- Front cover of a horizontal beam in which a belt drives a carriage from side to side.
- Datum: middle of the beam; x along it, y across its height, z forward from the beam's floor.
- It can be fixed only to the end plates, at x = ±332 to ±340. Their front edges lie at z = 47, with M4 threads at x = ±336, y = ±36.5; their front corners are chamfered by 9 mm from y = ±57.5.
- Behind it runs the carriage: bolt heads up to z = 38.8, wings up to z = 36.
- The carriage's uprights pass above and below, inner faces at y = ±59. The plate that they carry starts at z = 60.
- An operator may lean on the middle with 100 N; the cover must not touch the carriage or stay bent.
- Dry room, 200 a year.

Only its own section can hold this cover over 664 mm. A flat strip 2 mm thick and 115 mm wide would bend by nearly 40 mm under 100 N. Both long edges are therefore folded back by 45°, 6.5 mm deep. This gives I of about 470 mm⁴ and a deflection of 100 x 664³ / (48 x 210,000 x 470) = 6 mm. On front edges at z = 47, the folded edges would end only 5 mm from the wings and touch them at about 80 N, which misses the 100 N asked for. The end plates' designer is therefore asked to move their front edges, with their chamfers and threads, 3 mm forward, to z = 50, and the cover is drawn to sit there. Its folded edges stand 8 mm from the wings and keep 2 mm of that at 100 N. The flat face clears the bolt heads by 11.2 mm; its front, at z = 52, clears the plate on the uprights by 8 mm.

The stress at the edges' rims is 16,600 x 6.5 / 470 = 230 MPa. Soft deep-drawing sheet could take a set; S355 does not.

Edges at 45° suit the chamfered end plates. They end at y = ±57.5, 1.5 mm from the uprights. The part is laser-cut with four 4.5 mm holes and folded twice, with 3 mm inner radii, then powder coated.

The model, in build123d:

```python
"""X cover."""

from typing import NamedTuple
from build123d import *

CLEARANCE = {3: 3.4, 4: 4.5, 5: 5.5, 6: 6.6, 8: 9}  # ISO 273 medium
COUNTERBORE = {3: 6.5, 4: 8, 5: 10, 6: 11, 8: 14}
SUNK_HEAD = 2.24  # ISO 10642: head over thread diameter
SHEET, BEND_R, PLATE = 1.5, 1.5, 8
COVER_T, COVER_R = 2, 3  # the long covers span their whole travel
UP, DOWN, LEFT, RIGHT, FRONT, BACK = (0, 0, 1), (0, 0, -1), (-1, 0, 0), (1, 0, 0), (0, -1, 0), (0, 1, 0)
COLUMN_Z = (35, 520)
COVER_Z = 49


class BeltAxis(NamedTuple):
    frame: Location
    half: float  # half the bed's length
    end: float  # thickness of the end plates
    travel: float  # between the controller's limits
    rail: float
    carriage: float  # where the carriage stands
    motor: float
    idler: float
    riser_x: float
    riser_y: float


BEAM_H = 115
BEAM_FRONT = 580
BEAM_Y = BEAM_FRONT + COVER_Z
BEAM_Z = COLUMN_Z[1] + BEAM_H / 2
X_AXIS = BeltAxis(Pos(0, BEAM_Y, BEAM_Z) * Rot(90, 0, 0), 332, PLATE, 420, 580, -55, 282, -290, -12, 65)
X_COVER_FLAT, X_COVER_EDGE = 102, 6.5
X_COVER_Z = COVER_Z + 3  # on end plates that reach to z = 50: leaned on, the cover stays clear of the carriage's wings


def facing(point, way):
    """A place whose z axis points along way."""
    return Pos(*point) * {UP: Rot(0, 0, 0), DOWN: Rot(180, 0, 0), FRONT: Rot(90, 0, 0), BACK: Rot(-90, 0, 0), RIGHT: Rot(0, 90, 0), LEFT: Rot(0, -90, 0)}[way]


def span(size, middle=0):
    return middle - size / 2, middle + size / 2


def mid(ends):
    return (ends[0] + ends[1]) / 2


def boss(d, z, places=((0, 0),), mode=Mode.ADD):
    with Locations(*places), Locations((0, 0, mid(z))):
        Cylinder(d / 2, abs(z[1] - z[0]), mode=mode)


def bore(d, z, places=((0, 0),)):
    boss(d, z, places, Mode.SUBTRACT)


def countersink(mouth, hole, places):
    with Locations(*places):
        Cone(hole / 2, mouth / 2, (mouth - hole) / 2, align=(Align.CENTER, Align.CENTER, Align.MAX), mode=Mode.SUBTRACT)


def folded(points, t=SHEET, r=BEND_R):
    """The section of a bent sheet: one face runs through the points, and the metal lies on its left."""
    face = [Vector(*p) for p in points]
    normals = [Vector(0, 0, 1).cross(b - a).normalized() for a, b in zip(face, face[1:])]
    pairs = list(zip([normals[0], *normals], [*normals, normals[-1]]))
    other = [p + (m + n) * (t / (1 + m.dot(n))) for p, (m, n) in zip(face, pairs)]
    with BuildSketch() as section:
        Polygon(*face, *other[::-1], align=None)
        for p, q, (m, n) in list(zip(face, other, pairs))[1:-1]:
            outer, inner = (p, q) if m.cross(n).Z > 0 else (q, p)
            fillet(section.vertices().sort_by_distance(inner)[0], r)
            fillet(section.vertices().sort_by_distance(outer)[0], r + t)
    return section.sketch


class Screws(NamedTuple):
    """A set of like screws. A seat is where a head bears; the thread begins grip below it."""
    kind: str
    d: int
    length: int
    grip: float
    seats: list

    def moved(self, *places):
        return self._replace(seats=[place * seat for place in places for seat in self.seats])


def screws(kind, d, length, grip, way, points):
    return Screws(kind, d, length, grip, [facing(p, way) for p in points])


def clearance_holes(*sets, sunk=0):
    """Holes for the shanks; sunk: the height of a counterbore above the seat."""
    for s in sets:
        bore(CLEARANCE[s.d], (-s.grip, 0), s.seats)
        if s.kind == "Countersunk":
            countersink(SUNK_HEAD * s.d, CLEARANCE[s.d], s.seats)
        elif sunk:
            bore(COUNTERBORE[s.d], (0, sunk), s.seats)


X_COVER_SCREWS = screws("Button", 4, 8, COVER_T, UP, [(X_AXIS.half + X_AXIS.end / 2, y, X_COVER_Z) for y in span(73)])
HALF_TURN = Rot(0, 0, 180)

flat, edge, low = X_COVER_FLAT / 2, X_COVER_FLAT / 2 + X_COVER_EDGE, X_COVER_Z - X_COVER_EDGE
with BuildPart() as cover:
    extrude(Plane.YZ * folded([(edge, low), (flat, X_COVER_Z), (-flat, X_COVER_Z), (-edge, low)], COVER_T, COVER_R), X_AXIS.half + X_AXIS.end, both=True)
    clearance_holes(X_COVER_SCREWS.moved(Pos(), HALF_TURN))

result = cover.part
```
